- Joins a fruit peeler's spindle to the bladed disc that drives the fruit. It lifts off for washing.
- Datum: z up from the deck's top, on the spindle's axis.
- Spindle: 19.95 mm, ending at z = 63, with a flat 9 mm from its axis centred at z = 32.
- Disc: 2 mm thick, underside at z = 120, with a 10 mm centre hole.
- Acetal splash collar: 28 mm bore from z = 8 to 20, turning with this part.
- A fixed boss below reaches z = 6.
- The knife parks beside it between z = 65 and 105, as near as 33 mm to the axis.
- Load: 4.5 Nm, and 150 N down.
- Juice, food contact; 200 a year.

One turned piece of 304, polished, does the whole job. It is 30 mm across, which leaves 18 mm to the parked knife.

The bore is 20 mm and 55 mm deep, and its floor rests on the spindle's end. The 150 N therefore go straight into the spindle, and the height repeats each time the chuck goes back on. The 0.05 mm of play lets it lift off by hand.

Torque passes through one M5 screw on the spindle's flat. The 5 mm wall gives it six turns of thread, and loosening that screw frees the chuck.

The lowest 12 mm is turned to 28.1 mm, so the acetal collar presses on and stops at the step. At the top, a 9.8 mm spigot, 2 mm high, centres the disc for welding. The lower end stays 2 mm above the fixed boss.

CAD program (FreeCAD, mm):

```python
"""Chuck sleeve. z runs up from its lower end, which is 8 mm above the deck's top.

The sizes ending in _z are heights above the floor, where the deck's top is at 365.
"""

import FreeCAD as App
import Part
from FreeCAD import Vector

sheet = 2
spindle_d = 20
collar_h = 16
collar_z = 369
sleeve_d, sleeve_neck, sleeve_z, sleeve_bore_l = 30, 28, 373, 55
chuck_z = 487
disc_hole = 10
chuck_screw_z = 397


def turned(*profile):
    """A round piece from its half section, as (diameter, z)."""
    points = [Vector(d / 2, 0, z) for d, z in profile]
    face = Part.Face(Part.makePolygon(points + points[:1]))
    return face.revolve(Vector(0, 0, 0), Vector(0, 0, 1), 360)


def side_hole(d, z):
    """A hole from the axis out along +x."""
    return Part.makeCylinder(d / 2, 30, Vector(0, 0, z), Vector(1, 0, 0))


step, top = collar_z + collar_h - sleeve_z, chuck_z - sheet - sleeve_z
result = turned(
    (spindle_d + 1, 0), (sleeve_neck - 1, 0), (sleeve_neck + 0.1, 0.5), (sleeve_neck + 0.1, step), (sleeve_d, step), (sleeve_d, top),
    (disc_hole - 0.2, top), (disc_hole - 0.2, top + sheet), (0, top + sheet),
    (0, sleeve_bore_l), (spindle_d, sleeve_bore_l), (spindle_d, 0.5),
).cut(side_hole(5, chuck_screw_z - sleeve_z))
Part.show(result)
```
